A rail-mounted terminal block needs a conductor that links four sprung wire clamps at 26 A, 2,000,000 a year, for indoor cabinets. Measured with x from the block's middle, y up from the rail and z from its closed side, it goes in sideways, rests at y = 10 mm and has room over x = ±38.5, z = 0.8 to 6 and up to y = 22.5; at x = ±19.3 and ±33.1 a spring's flat leg lies on its inward face, the edge of the spring's 3.7 mm window (centred on z = 3.3) closes from outside at y = 20, and the spring's free leg slides outward above y = 19, needing support at its front edge. Wires up to 4 mm² come down on the outward sides and may pull up with 60 N, and jumpers need two 5 x 0.7 mm slots at x = 6.3, z = 2.35 and 4.35.

Four contacts on one potential can be one piece, so I fold them from a single tinned copper strip, 0.8 mm thick, in a progressive die. No joint then lies in the current path.

From the base's front edge four walls fold up, and their tops carry the springs' free legs. A tongue folds back from each wall across the width. Its tip is 3.5 mm wide to pass the 3.7 mm window. It bulges 0.3 mm outward to kink the wire, then hooks inward over the spring to retain it.

Base and walls are 3.65 mm wide: 2.92 mm², or 8.9 A/mm². At the jumper slots the base widens to 5.1 mm, which keeps 2.96 mm².

The weak spot is the wall's foot. A 60 N pull acts 2.2 mm behind the wall's middle, so 132 N·mm on 0.39 mm³ gives about 340 MPa from that bending alone. Half-hard copper yields there unless the housing shares the load, so this needs a pull test.

The part in FreeCAD (millimetres):

```python
"""Current bar."""

import math

import FreeCAD as App
import Part
from FreeCAD import Vector

WIDTH = 6
REAR = 0.8  # closed wall
RAIL_X = 6.3
BAR_T, BAR_R, BAR_Y, BAR_FRONT = 0.8, 0.65, 10, 5.9
FOLD, CORNER = BAR_R + BAR_T, BAR_T / 2
BASE_EDGE = BAR_FRONT - FOLD
WIDE_X = (15.4, 17.3)  # where the base widens to the front
TONGUE_X = (-33.1, -19.3)  # the tongues' backs; the other pair mirrors them
WALL_W, WALL_TOP = 5.1, 18.5
BAR_END = WALL_W - TONGUE_X[0]
TONGUE_TOP = 19
TONGUE_FOOT = 11.8  # the relief under it is large enough for a punch
TIP_PATH = [0.1, (BAR_R, 15), 0.8, (BAR_R, -65), 0.9]
TIP_W, TIP_RELIEF = 3.5, 0.65  # the tip fills the spring's window, and is slit free of the tongue's fold
JUMPER_SLOT, JUMPER_PITCH, JUMPER_Z = (5, 0.7), 2, (REAR + BAR_FRONT) / 2  # a slot for a jumper to each neighbour
SPRING_Z = 3.3

X, Y, Z = Vector(1, 0, 0), Vector(0, 1, 0), Vector(0, 0, 1)


def line(a, b):
    return Part.LineSegment(a, b).toShape()


def arc(a, middle, b):
    return Part.Arc(a, middle, b).toShape()


def strip(origin, x_axis, y_axis, start, heading, path, thickness):
    """The outline of a bent strip. The path lists straight lengths and bends (inside radius, degrees to the left)."""
    x, y = start
    angle = math.radians(heading)
    stations = [(x, y, angle)]
    for step in path:
        if isinstance(step, tuple):
            radius, bend = step
            turn = math.radians(bend) / 2
            chord = 2 * (radius + thickness / 2) * math.sin(abs(turn) / 2)
            moves = [(chord, turn), (chord, turn)]  # to the middle of the bend, and to its end
        else:
            moves = [(step, 0)]
        for length, turn in moves:
            x += length * math.cos(angle + turn / 2)
            y += length * math.sin(angle + turn / 2)
            angle += turn
            stations.append((x, y, angle))

    left, right = (
        [origin + x_axis * (x - d * math.sin(a)) + y_axis * (y + d * math.cos(a)) for x, y, a in stations]
        for d in (thickness / 2, -thickness / 2)
    )
    edges = []
    for side, other in ((left, right), (right[::-1], left[::-1])):
        edges.append(line(side[0], side[1]))
        for begin, middle, end, leg in zip(side[1::3], side[2::3], side[3::3], side[4::3]):
            edges += [arc(begin, middle, end), line(end, leg)]
        edges.append(line(side[-1], other[-1]))
    return Part.Face(Part.Wire(edges))


def contact():
    """A side wall folded up from the base, its tongue folded back across the width, and the tongue's tip."""
    flat = BASE_EDGE - REAR
    wall = strip(
        Vector(-WALL_W, 0, 0), Y, Z,
        (BAR_Y + BAR_T / 2, REAR), 90, [flat, (BAR_R, -90), TONGUE_TOP - BAR_Y - FOLD], BAR_T,
    ).extrude(X * (WALL_W - FOLD))
    tongue = strip(
        Vector(0, TONGUE_FOOT, 0), X, Z,
        (-BAR_T / 2, REAR), 90, [flat, (BAR_R, 90), BAR_T], BAR_T,
    ).extrude(Y * (TONGUE_TOP - TONGUE_FOOT))
    corner = Vector(-WALL_W, WALL_TOP, 0)
    slope = Part.Face(
        Part.makePolygon([corner, Vector(-FOLD, TONGUE_TOP, 0), Vector(-WALL_W, TONGUE_TOP, 0), corner])
    ).extrude(Z * WIDTH)
    folded = wall.fuse(tongue).cut(slope).removeSplitter()
    middle = corner + Z * (BAR_FRONT - BAR_T / 2)
    edge = min(folded.Edges, key=lambda e: (e.CenterOfMass - middle).Length)
    folded = folded.makeFillet(CORNER, [edge])

    tip_start = (-BAR_T / 2, TONGUE_TOP)
    back = SPRING_Z - TIP_W / 2
    tip = strip(Vector(0, 0, back), X, Y, tip_start, 90, TIP_PATH, BAR_T).extrude(Z * TIP_W)
    first, (radius, bend) = TIP_PATH[:2]
    rest = TIP_RELIEF - first - math.radians(bend) * (radius + BAR_T / 2)
    slit = strip(
        Vector(0, 0, BASE_EDGE), X, Y, tip_start, 90, [first, (radius, bend), rest], BAR_T
    ).extrude(Z * (WIDTH - BASE_EDGE))
    return folded.fuse(tip.cut(slit)).removeSplitter()


def slot(x, z, length, width):
    """A slot through the base, along X."""
    r = width / 2
    x1, x2 = x - length / 2 + r, x + length / 2 - r
    a, b = Vector(x1, BAR_Y, z - r), Vector(x2, BAR_Y, z - r)
    c, d = Vector(x2, BAR_Y, z + r), Vector(x1, BAR_Y, z + r)
    outline = Part.Wire([
        line(a, b),
        arc(b, Vector(x2 + r, BAR_Y, z), c),
        line(c, d),
        arc(d, Vector(x1 - r, BAR_Y, z), a),
    ])
    return Part.Face(outline).extrude(Y * BAR_T)


half = [(BAR_END, REAR), (BAR_END, BASE_EDGE), (WIDE_X[1], BASE_EDGE), (WIDE_X[0], BAR_FRONT)]
points = [Vector(x, BAR_Y, z) for x, z in half + [(-x, z) for x, z in half[::-1]]]
bar = Part.Face(Part.makePolygon(points + points[:1])).extrude(Y * BAR_T)
for z in (JUMPER_Z - JUMPER_PITCH / 2, JUMPER_Z + JUMPER_PITCH / 2):
    bar = bar.cut(slot(RAIL_X, z, *JUMPER_SLOT))
left = contact()
right = left.mirror(Vector(0, 0, 0), X)
for x in TONGUE_X:
    bar = bar.fuse(left.translated(X * x)).fuse(right.translated(X * -x))

result = bar.removeSplitter()
Part.show(result)
```
